Inside each outer wing panel of a foam drone, a swept spar has to hand its bending to two joiner tubes without crushing the foam. A root rib does half of that; this rib, 83 mm further out, does the rest. Positions are y (forward) and z (up) from the chord plane.
- Main sleeve: 14 mm outside, at y = 255, z = 0.
- Rear sleeve: 10 mm outside, at y = 150, z = 0.
- Spar: 10 mm outside, at y = 190.7, z = -0.3, crossing at 16 degrees to the rib's normal.
- A servo lead in a channel 12 mm wide and 6 mm high passes at y = 234.
- Load from the spar, up or down: 5.5 N m / 0.083 m = 66 N.
- The wing allows 24 mm of height at the front sleeve and 18 mm at the rear one.
- Needed: 2,000 a year.

The rib is a short beam: the spar pushes on it between two supports 105 mm apart. The main sleeve takes 66 × 40.7 / 105 = 25.6 N, so the moment at the spar is 25.6 × 0.0643 = 1.65 N m. In 3 mm plywood, 17.2 mm high there with a 10.2 mm hole, that gives about 14 MPa, which plywood carries.

Laser-cut sheet suits a flat piece with accurate holes, and it needs no tool. Each hole is 0.2 mm over its tube for glue. The spar's hole is a slot 11.5 mm long, because the tube crosses 3 mm of ply at an angle.

The outline follows the tapering wing, 14.8 mm high at the back and 20.8 mm at the front. At least 2.5 mm of wood stays above and below every tube.

The part in CadQuery (millimetres):

```python
"""Tie rib. With the root rib it hands the spar's bending to the two joiners, from tube to tube; drawn flat"""

import math

import cadquery as cq

GLUE = 0.1  # bond line
PLY = 3
MAIN_Y = 255
SLEEVE_D = 14
REAR_Y = 150
REAR_SLEEVE_D = 10
SPAR_D = 10
SPAR_ROOT = (411.5, 214.5)
SPAR_SWEEP, SPAR_DROOP = math.radians(16), math.radians(0.2)  # it sinks with the washout, and so stays in the middle of the section
TIE_X, TIE_ENDS = 493, [(REAR_Y - 9, 7.4), (MAIN_Y + 11, 10.4)]  # the rib that ties the spar to both joiners: y, half height
LEAD_Y = 234
LEAD_W = 12
LEAD_DEPTH = 3

SPAR_WAY = cq.Vector(
    math.cos(SPAR_DROOP) * math.cos(SPAR_SWEEP),
    -math.cos(SPAR_DROOP) * math.sin(SPAR_SWEEP),
    -math.sin(SPAR_DROOP),
)


def spar_at(x):
    """Where (y, z) the spar's axis crosses a station."""
    along = (x - SPAR_ROOT[0]) / SPAR_WAY.x
    return SPAR_ROOT[1] + SPAR_WAY.y * along, SPAR_WAY.z * along


def tie_outline():
    """Side view (y, z) of the tie rib."""
    (back, low), (front, high) = TIE_ENDS
    return [(back, -low), (front, -high), (front, high), (back, low)]


plate = (
    cq.Workplane("XY")
    .polyline(tie_outline())
    .close()
    .extrude(PLY)
    .edges("|Z")
    .fillet(5)
)

# For the main sleeve, the rear joiner's sleeve, the lead, and the spar
plate = (
    plate.faces(">Z")
    .workplane(origin=(0, 0, 0))
    .pushPoints([(MAIN_Y, 0)])
    .hole(SLEEVE_D + 2 * GLUE)
    .pushPoints([(REAR_Y, 0)])
    .hole(REAR_SLEEVE_D + 2 * GLUE)
    .pushPoints([(LEAD_Y, 0)])
    .rect(LEAD_W, 2 * LEAD_DEPTH)
    .cutThruAll()
    .pushPoints([spar_at(TIE_X + PLY / 2)])
    .slot2D((SPAR_D + 2 * GLUE - PLY * SPAR_WAY.y) / SPAR_WAY.x, SPAR_D + 2 * GLUE)
    .cutThruAll()
)

result = plate
```
